Job: the root fitting that closes the inner end of a removable foam tailplane on a survey drone, right-hand side. It meets a fixed rib on the tail at x 45 from the centreline; y is aft from the spinner's tip, z from the chord plane.

The root profile runs from y 1003 to 1182 and is 19 thick. The foam's end can be shaped to suit, and up to 15 mm of span is free.

In the tailplane, a carbon sleeve of 8 mm outside and 6 inside lies at y 1096, z 0; the tail's 5.9 mm joiner slides into it. Two 3 mm carbon pins, 30 long, are fixed at y 1022, z 2 and y 1130, z 0. A spring-pin block, 10 x 4 mm, sits at y 1073, z 0. The tail's steel hook, 2 thick, enters at y 1052 between z -3.6 and 1.4, and its barb catches upward behind 1.6 mm of wall. The hook reaches 7.8 mm past the joint, and its barb then stands up to z 2.8. The air load is 12 N. Quantity: 1,000 a year.

Foam holds short pins poorly and gives a hook no firm edge to bite on, so the tailplane ends in a glass-filled nylon cup, injection moulded in one piece without slides. It is 12.5 mm wide, with a 1.2 mm rim.

The web at the joint is 1.6 mm thick, as the hook's barb needs. A window 2.8 mm wide and 5.4 high lets the hook in, and its upper edge is what the barb catches.

At the joiner the web's hole is 6.2 mm and the seat behind it 8.2 mm. The sleeve therefore stops against the web, and the joiner passes into it.

The pins are bonded in seats 3.2 mm across and 12 mm long. That leaves 18 mm of each standing out to guide the tailplane home.

The spring-pin block has a seat of 10.2 x 4.2 mm. The hollow between these seats leaves room for the foam to reach in and be glued. Foam and glue must stay clear of the hook, so the foam reaches in only at y 1028 to 1042 and y 1105 to 1123.

CAD program (CadQuery, mm):

```python
"""Right tailplane rib. x points to the left, so its joint lies at x = -45."""

import math
from itertools import accumulate
import cadquery as cq

FINE_DRAFT = 1
BOND = 0.2
RIB_W = 12.5  # the width of each rib beside the joint
RIB_WEB, RIB_RIM = 1.6, 1.2
TRAILING = 3  # thickness of the trailing edges
TUBE_WALL = 1
TAIL_X = 45
TAIL_FOIL = [(100, 0), (85, 33), (70, 60), (55, 83), (42, 96), (30, 100), (20, 96), (10, 78), (4, 54), (1, 28)]  # per cent of the chord and of the thickness
TAIL_ROOT = (1003, 1182, 19)
JOINER_Y = 1096
JOINER_D = 6
TAIL_RODS = [(1022, 2), (1130, 0)]
TAIL_ROD_D = 3
TAIL_LATCH, TAIL_PLUG_Y = (1052, 1.4), 1073
HOOK_T = 2
HOOK_NOSE = 3
HOOK_TRAVEL = 2
SMALL_PLUG = (10, 4)
SMALL_PLUG_L = 10


def tan(degrees):
    return math.tan(math.radians(degrees))


def wedge(size, wide, narrow, at, draft=FINE_DRAFT, true=None, r=0):
    """A rectangle drawn out with draft from one depth behind the joint to another. It has its size at the narrow end, or at "true"."""
    true = narrow if true is None else true
    outlines = []
    for level in (wide, narrow):
        by = (true - level) * math.copysign(tan(draft), narrow - wide)
        outline = cq.Sketch().rect(size[0] + 2 * by, size[1] + 2 * by)
        if r:
            outline = outline.vertices().fillet(r + by).reset()
        outlines.append(outline.moved(cq.Location((0, 0, -level))))
    return cq.Workplane("YZ", origin=(-TAIL_X, *at)).placeSketch(*outlines).loft(ruled=True)


def pin(d, wide, narrow, at, draft=FINE_DRAFT, true=None):
    """A round wedge."""
    true, sense = narrow if true is None else true, math.copysign(1, narrow - wide)
    radii = [d / 2 + (true - level) * sense * tan(draft) for level in (wide, narrow)]
    start = cq.Vector(-TAIL_X - wide, *at)
    return cq.Workplane(obj=cq.Solid.makeCone(*radii, abs(narrow - wide), start, cq.Vector(-sense, 0, 0)))


def stations(shape):
    return [0, *accumulate(math.dist(p, q) ** 0.5 for p, q in zip(shape, shape[1:]))]


def tail_section(wall=0):
    """The points of a section from the trailing edge over the nose, less a wall."""
    le, te, thick = TAIL_ROOT
    half = [(le + (te - le) * a / 100, (thick * h / 100 + TRAILING * max(a - 30, 0) / 70 * (1 - h / 100)) / 2) for a, h in TAIL_FOIL]
    points = [cq.Vector(*p) for p in half + [(le, 0)] + [(y, -z) for y, z in half[::-1]]]
    steps = [(b - a).normalized() for a, b in zip(points, points[1:])]
    along = [cq.Vector(-1, 0), *((a + b).normalized() for a, b in zip(steps, steps[1:])), cq.Vector(1, 0)]
    points = [p + cq.Vector(-t.y, t.x) * wall for p, t in zip(points, along)]
    back = cq.Vector(-wall, 0)
    return [points[0] + back, *points[1:-1], points[-1] + back]


def band(wide, narrow, wall=0):
    """A root section less a wall, drawn out along x with draft."""
    shape = [(a, h / 20) for a, h in TAIL_FOIL] + [(0, 0)] + [(a, -h / 20) for a, h in TAIL_FOIL[::-1]]
    return (
        cq.Workplane("YZ", origin=(-TAIL_X - wide, 0, 0))
        .spline(tail_section(wall), parameters=stations(shape))
        .close()
        .workplane(offset=wide - narrow)
        .spline(tail_section(wall + (wide - narrow) * tan(FINE_DRAFT)), parameters=stations(shape))
        .close()
        .loft(ruled=True)
    )


# A cup whose web lies at the joint
skin = band(RIB_W, 0)
end = TAIL_ROOT[1] - 7
hollow = band(RIB_W + 1, RIB_WEB, RIB_RIM - tan(FINE_DRAFT)).intersect(
    wedge((300, 70), RIB_W + 2, RIB_WEB - 1, (end - 150, 0))
)

root, length = RIB_WEB - 0.2, RIB_W - 0.5
bosses, holes = [], []

# The seats of the joiner's tube and of the rods: place, the bore in the web, and behind it
collars = [
    ((JOINER_Y, 0), JOINER_D + 0.2, JOINER_D + 2 * TUBE_WALL + BOND),
    *((at, TAIL_ROD_D + BOND, TAIL_ROD_D + BOND) for at in TAIL_RODS),
]
for at, first, bore in collars:
    bosses.append(pin(bore + 2 * RIB_RIM + 0.2, root, length, at))
    holes.append(pin(first, length + 1, -1, at, draft=0.5, true=0))
    if bore > first:
        holes.append(pin(bore, length + 1, RIB_WEB, at, draft=0.5))

# The plug's socket
plug = (TAIL_PLUG_Y, 0)
bosses.append(wedge([size + 2 * RIB_RIM + 0.4 for size in SMALL_PLUG], root, SMALL_PLUG_L - 2, plug, r=1.5))
holes.append(wedge([size + BOND for size in SMALL_PLUG], RIB_W, -1, plug, draft=0.6, true=0))

# The latch's slot
foot = HOOK_NOSE + HOOK_TRAVEL + 0.3
holes.append(
    cq.Workplane("YZ", origin=(-TAIL_X, *TAIL_LATCH))
    .center(0, (0.1 - foot) / 2)
    .rect(HOOK_T + 0.8, foot + 0.1)
    .extrude(RIB_WEB + 1, both=True)
)

for boss in bosses:
    hollow = hollow.cut(boss)

result = skin.cut(hollow)
for hole in holes:
    result = result.cut(hole)
```
